Each landing leg of a spraying drone is a 20 mm tube that leans outward by 22°. This part holds its top under a flat 2 mm plate. From the point where the leg's axis meets the plate's underside, two M4 screws come down through the plate, 17 mm to either side, across the direction of lean, and reach 10 mm below it. Their heads clamp a pillar on top of the plate: its 8 mm thick foot backs the plate to 13 mm outboard, and it stands 42 mm high to a second plate, which shares the leg's moment. The leg's end stops 8 mm short of that point. A plastic shell has its outer face 21.5 mm below the plate, and the leg must be released from outside it with a hex key. A hard landing pushes the foot up with 137 N, 156 mm outboard of the datum. Spray and mud are normal. 1,200 a year.

The landing load makes 137 x 0.156 = 21 N m at the plate. Milled 6061-T6, anodised, gives a rigid joint with threads of its own.

The top is cut off at 22°, so it lies flat on the plate while the bore follows the leg. The flange spreads to ears for the two screws. It bears on the plate about 14 mm outboard of them, so each screw pulls about 0.8 kN, which M4 carries.

The socket is 48 mm long along the leg. That brings its mouth 23 mm below the shell and puts the pinch screw, 41 mm down, where a key can reach it. The bore grips 40 mm of tube, so the 19 N m at the mouth becomes about 0.5 kN at the tube's end. The slit is sawn from below on the inboard side only and stops short of the flange, which stays whole.

CAD program (build123d, mm):

```python
"""Leg socket, drawn with the leg's axis upright: z runs up the axis from zero at the plate's underside, and x points outboard.
The top is cut off at the leg's splay, so that it lies flat on the plate."""

import math
from build123d import *

CUT = Mode.SUBTRACT
SIDES = (1, -1)
M3_CLEAR = 3.4
SLIT, SLIT_SAW = 1, 40  # the pinch clamps' slit, and the saw that cuts it
LEG_BORE = 20.1
LEG_SPLAY = 22
RING_D, LUG_W, LUG_REACH, LUG_SCREW, LUG_BLEND = 25, 12, 20.5, 16.5, 4.2
SOCKET_L, SOCKET_SEAT, SOCKET_EAR, SOCKET_FLANGE_Z, SOCKET_SCREW_Y, SOCKET_PINCH_Z = 48, 8, 22, 10, 17, -41
SOCKET_SAW_AT = (-28, -34)


def rod(d, start, way, length):
    return Solid.make_cylinder(d / 2, length, Plane(origin=start, z_dir=way))


def lugged_ring(d, lugs, blend):
    """A disc with lugs (angle, reach, width), blended in with the cutter's radius."""
    with BuildSketch() as outline:
        Circle(d / 2)
        for angle, reach, width in lugs:
            Rectangle(reach, width, rotation=angle, align=(Align.MIN, Align.CENTER))
        corners = [v for v in outline.vertices() if len([e for e in outline.edges().filter_by(GeomType.LINE) if v.distance_to(e) < 1e-6]) == 1]
        fillet(corners, blend)
        fillet([v for v in outline.vertices() if any(abs(math.hypot(v.X, v.Y) - math.hypot(reach, width / 2)) < 1e-6 for _, reach, width in lugs)], 1)
    return outline.sketch


def saw_cut(plane, start, stop, d=SLIT_SAW):
    """What a slitting saw takes as it runs in a plane from start to stop."""
    with BuildPart() as cut:
        with BuildSketch(plane):
            SlotCenterPoint(((start[0] + stop[0]) / 2, (start[1] + stop[1]) / 2), stop, d)
        extrude(amount=SLIT / 2, both=True)
    return cut.part


def pinch_hole(seat, way, width):
    """Clearance from the screw's seat to the slit, M3 beyond it."""
    return [rod(M3_CLEAR, seat, way, width / 2), rod(3, seat, way, width)]


def socket_flange(stretch=1):
    half = [(x * stretch, y) for x, y in ((RING_D / 2 + 0.5, 7), (5, SOCKET_EAR), (-8, SOCKET_EAR), (-LUG_REACH, LUG_W / 2 + 2))]
    with BuildSketch() as flange:
        Polygon(*half, *[(x, -y) for x, y in half[::-1]], align=None)
        fillet(flange.vertices(), 4)
    return flange.sketch


section = lugged_ring(RING_D, [(180, LUG_REACH, LUG_W)], LUG_BLEND)
top, flange = Plane(Rot(0, LEG_SPLAY, 0)), socket_flange()
with BuildPart() as socket:
    with BuildSketch(Plane.XY.offset(-SOCKET_L)):
        add(section)
    extrude(amount=SOCKET_L - SOCKET_FLANGE_Z)
    with BuildSketch(Plane.XY.offset(-SOCKET_FLANGE_Z)):
        add(flange)
    extrude(amount=2 * SOCKET_FLANGE_Z)
    split(bisect_by=top, keep=Keep.BOTTOM)
    add(rod(LEG_BORE, (0, 0, -SOCKET_SEAT), (0, 0, -1), SOCKET_L), mode=CUT)
    add(saw_cut(Plane.XZ, (SOCKET_SAW_AT[0], -2 * SOCKET_L), SOCKET_SAW_AT), mode=CUT)
    add(pinch_hole((-LUG_SCREW, LUG_W / 2, SOCKET_PINCH_Z), (0, -1, 0), LUG_W), mode=CUT)
    add([rod(4, (0, side * SOCKET_SCREW_Y, 0), -top.z_dir, 2 * SOCKET_FLANGE_Z) for side in SIDES], mode=CUT)

result = socket.part
```
